A hand knob locks a drone's folding arm open by clamping a tongue, 5 mm thick, against the frame. Datum: the knob's axis at the tongue's outer face, z outward. The tongue's edge runs 5.6 mm from the axis; a ramp, 0.4 deep and 1.2 wide, breaks its outer corner.

The knob turns on a fixed 5 mm shoulder screw; its head, 9 across and 4 high, starts at z = 11. Three disc springs in series, 10 across and 0.7 high each, go under the head and give 142 N when squeezed 0.4 in all; against the ball's push, about 130 N of that reaches the tongue. A 2.5 mm stop pin stands 2 mm out of the frame, 4.9 from the axis, on the side away from the tongue. A sprung 3 mm ball presses outward at 7.6 from the axis, 90° from the pin.

Half a turn must free the tongue, with a stop and a click at each end. Gloved fingers, dust; it must be easy to spot. 400 a year.

The springs set the force, so the knob clamps alike every time.

- **Clamping face:** 19 mm across, it laps the tongue by 3.9 mm, 2.7 of it beyond the ramp. A flat 5 mm from the axis and 6 mm high clears the tongue's edge by 0.6 mm after half a turn.
- **Stem:** 9.8 mm across and 4.8 long, 0.2 short of the frame, so the force reaches the tongue. Freed, the knob sinks by that 0.2, and the tongue's ramp lifts it again as it shuts.
- **Springs:** a 10.3 mm pocket starts at z = 9.3. The 2.1 mm stack has 1.7 mm there, which is the 0.4 squeeze. The screw's head ends flush with the knob at z = 15.
- **Stops:** a 3 mm slot in the stem's end follows a 174° arc; its play round the pin makes that 180°.
- **Click:** two conical dimples, 2.4 mm wide, lie opposite each other.
- **Grip:** a 13 mm nose with one wing that reaches 18 mm from the axis, 20° from a dimple.

I mill it from 6061-T6, since both faces carry detail, and anodise it red to be seen.

The model, in CadQuery:

```python
"""Tail knob."""

import math
import cadquery as cq

TONGUE_T = 5
KNOB_D, KNOB_L, KNOB_FLAT, KNOB_FLAT_L, KNOB_SWING = 19, 9, 5, 6, 180
KNOB_STEM_D, KNOB_STEM_L = 9.8, TONGUE_T - 0.2
SHOULDER = (5, 16)
DISC = (10, 5.2)
DISC_H = 0.7
DISCS = 3
DISC_PRESS = 0.4
DIMPLE_R = 7.6
DIMPLE_D = 2.4
STOP_PIN = (2.5, 6)
STOP_R = 4.9
STOP_SLOT = 3
KNOB_NOSE_D, KNOB_NOSE_L, WING_L, WING_W, WING_ANGLES = 13, 6, 18, 5, (200, 20)  # the wing's angle: first on the front arms' knobs, then on this one


def polar(r, angle):
    return (r * math.cos(math.radians(angle)), r * math.sin(math.radians(angle)))


def ring(count, pcd, start=0):
    return [polar(pcd / 2, start + 360 * k / count) for k in range(count)]


DISC_SEAT = SHOULDER[1] - TONGUE_T - DISCS * DISC_H + DISC_PRESS
KNOB_BORE, KNOB_CBORE, DIMPLES = SHOULDER[0] + 0.1, DISC[0] + 0.3, ring(2, 2 * DIMPLE_R)
STOP_ARC = KNOB_SWING - 2 * math.degrees((STOP_SLOT - STOP_PIN[0]) / 2 / STOP_R)


def stop_slot():
    inner, outer = STOP_R - STOP_SLOT / 2, STOP_R + STOP_SLOT / 2
    end = STOP_ARC / 2
    tip_r = math.hypot(STOP_R, STOP_SLOT / 2)
    tip = end + math.degrees(math.atan2(STOP_SLOT / 2, STOP_R))
    return (
        cq.Workplane("XY", origin=(0, 0, -KNOB_STEM_L))
        .moveTo(*polar(outer, -end))
        .threePointArc((outer, 0), polar(outer, end))
        .threePointArc(polar(tip_r, tip), polar(inner, end))
        .threePointArc((inner, 0), polar(inner, -end))
        .threePointArc(polar(tip_r, -tip), polar(outer, -end))
        .close()
        .extrude(STOP_SLOT)
    )


def lock_knob(wing):
    knob = cq.Workplane("XY").circle(KNOB_D / 2).extrude(KNOB_L)
    knob = knob.cut(
        cq.Workplane("XY", origin=(0, KNOB_FLAT, 0))
        .box(KNOB_D, KNOB_D, KNOB_FLAT_L, centered=(True, False, False))
    )  # the tongue passes here
    knob = knob.union(cq.Workplane("XY").circle(KNOB_STEM_D / 2).extrude(-KNOB_STEM_L))

    top = cq.Workplane("XY", origin=(0, 0, KNOB_L))
    grip = (
        top.circle(KNOB_NOSE_D / 2)
        .extrude(KNOB_NOSE_L)
        .union(top.center(WING_L / 2, 0).slot2D(WING_L, WING_W).extrude(KNOB_NOSE_L))
        .edges("|Z")
        .edges("<X")
        .fillet(3.5)
        .rotate((0, 0, 0), (0, 0, 1), wing)
    )
    knob = knob.union(grip)

    bore = cq.Workplane("XY", origin=(0, 0, -KNOB_STEM_L)).circle(KNOB_BORE / 2).extrude(SHOULDER[1])
    cbore = cq.Workplane("XY", origin=(0, 0, DISC_SEAT)).circle(KNOB_CBORE / 2).extrude(KNOB_NOSE_L)
    knob = knob.cut(bore).cut(cbore)

    dimple = cq.Solid.makeCone(DIMPLE_D / 2, 0, DIMPLE_D / 2)
    for x, y in DIMPLES:
        knob = knob.cut(cq.Workplane(obj=dimple).translate((x, y, 0)))
    return knob.cut(stop_slot())  # the stop pin runs here


result = lock_knob(WING_ANGLES[1])
```
